- Makes a potentiometer's body turn with the swinging link of an arm-brace hinge, while its shaft stays with the other link. No hinge load may reach the shaft.
- Datum: the hinge's axis, at the swinging link's outer face; y up the arm.
- The link's neck is 9 mm wide and 4 mm thick, with free sides from y -14 to y -21.
- Potentiometer: body 9.5 mm wide, 10 mm high, from y -6.5 to 4.9, with three pins at y -7.5, an M7 bush and a flat nut. Its face must sit 18.5 mm above the datum; two frame lugs stand out at its sides.
- Hinge hardware fills a radius of 9.3 mm up to 8 mm high.
- A wave washer in it holds the swinging link down, with 50 N at shoulder and elbow and 15 N at the wrist. A harder pull lifts the link, by 1.1 mm at most.
- A circuit board, 20 mm wide, lies on top of the potentiometer, with 2 mm tapping screws at (±7.6, -4.5).
- It should come off as one unit. Three a year.

The trick is to hold the potentiometer by its own bush and take only rotation from the link. Sintered nylon suits the snap arms and the awkward shape, and needs no tool for three pieces.

A 2 mm plate with a 7.3 mm hole is clamped by the M7 nut. Walls around it form a 10 mm wide pocket that keys the body, with room for its lugs, and rise level with its top to carry the board's two screws. A leg 3 mm thick goes down at y -10.5 to -13.5, just outside the hinge hardware.

At its foot, two jaws grip the neck's sides without play, so the angle is read 1:1. Along the axis the holder stays clear of the link, by 0.2 mm under it and 1.2 mm over it, so a rocking hinge doesn't push on the shaft.

The gap over the link is the larger one because of an outward pull. The wrist's wave washer gives 25 N/mm, so the link has risen by 0.2 mm at 15 + 0.2 x 25 = 20 N (67 N at shoulder and elbow). With a gap of only 0.2 mm, any further pull would load the shaft. The 1.2 mm gap is more than the link can lift, and leaves 1.2 - 1.1 = 0.1 mm at the worst. The link doesn't set the holder's height, so a 1.2 mm strip, slid in from the side under the leg, must lie between the link and the faces over it while the shaft is clamped, and come out afterwards. A holder that is simply pressed home loses the gap.

The jaws are 10 mm long and 1.2 mm thick, with 0.6 mm barbs. Clipping on strains them by 1.5 x 1.2 x 0.6 / 10² = 1.1%, which nylon bears. Gussets stiffen the upper plate.

The part in OpenSCAD (millimetres):

```openscad
// Sensor holder. Rides on the potentiometer. Its fork clips over the swinging link's neck, and takes only rotation from it.
// z = 0 is the other link's inner face, 9 mm below the datum.

$fn = 96;
eps = 0.01;

LINK_T = 4;
NECK_W = 9;
THRUST_T = 1;
STACK = LINK_T + THRUST_T;  // each hinge steps outward by this
POT_Z = 27.5;
POT_H = 10;
// the sensor holder's fork
JAW_Y = [-20.5, -14.2];
JAW_T = 1.2;
JAW_L = 10;
BARB = 0.6;
FLOAT = 0.2;
LIFT_GAP = 1.2;  // over the link, which a pull lifts by up to 1.1; a strip of this thickness sets it while the shaft is clamped
SENSOR_W = 20;
SENSOR_TOP = 10;
SENSOR_HOLES = [[-7.6, -4.5], [7.6, -4.5]];
POT_LUG_X = 4.8;

seat = STACK + LINK_T + LIFT_GAP;
half = SENSOR_W / 2;
leg = [-13.5, -10.5];
neck = NECK_W / 2;
hook = STACK - FLOAT;
root = hook + JAW_L;

// A block between two values on each axis.
module block(xs, ys, zs) {
    translate([xs[0], ys[0], zs[0]])
        cube([xs[1] - xs[0], ys[1] - ys[0], zs[1] - zs[0]]);
}

// A vertical hole's cutter, open at the top.
module bore(d, top, floor) {
    translate([0, 0, floor])
        cylinder(d = d, h = top - floor + eps);
}

module jaw() {
    translate([0, JAW_Y[1], 0])
        rotate([90, 0, 0])
            linear_extrude(JAW_Y[1] - JAW_Y[0])
                polygon([
                    [neck, root + 1],
                    [neck, hook],
                    [neck - BARB, hook],
                    [neck - BARB, hook - 0.4],
                    [neck + 0.3, hook - 2.2],
                    [neck + JAW_T, hook - 2.2],
                    [neck + JAW_T, root + 1]
                ]);
}

module gusset() {
    rotate([90, 0, 90])
        linear_extrude(1.5)
            polygon([
                [leg[0], POT_Z - 8],
                [leg[1], POT_Z - 8],
                [SENSOR_TOP - 3, POT_Z - 4],
                [SENSOR_TOP - 3, POT_Z],
                [leg[0], POT_Z]
            ]);
}

difference() {
    union() {
        block([-half, half], leg, [seat, POT_Z]);
        block([-neck - JAW_T, neck + JAW_T], [JAW_Y[0], leg[1]], [root, root + 3]);
        block([1.5 - neck, neck - 1.5], [JAW_Y[0], leg[1]], [seat, root + 1]);
        jaw();
        mirror([1, 0, 0]) jaw();
        block([-half, half], [leg[0], SENSOR_TOP - 3], [POT_Z - 2, POT_Z + POT_H]);
        for (x = [-half, half - 1.5])  // gussets
            translate([x, 0, 0]) gusset();
    }
    block([-5, 5], [-9, SENSOR_TOP], [POT_Z, POT_Z + POT_H + eps]);  // keys the potentiometer's body, 9.5 wide
    block([-POT_LUG_X - 0.9, POT_LUG_X + 0.9], [-1.8, 1.8], [POT_Z + 1, POT_Z + POT_H + eps]);  // clears its lugs
    bore(7.3, POT_Z, POT_Z - 2 - eps);  // M7 bush
    for (p = SENSOR_HOLES)
        translate(p) bore(1.5, POT_Z + POT_H, POT_Z + 3);
}
```
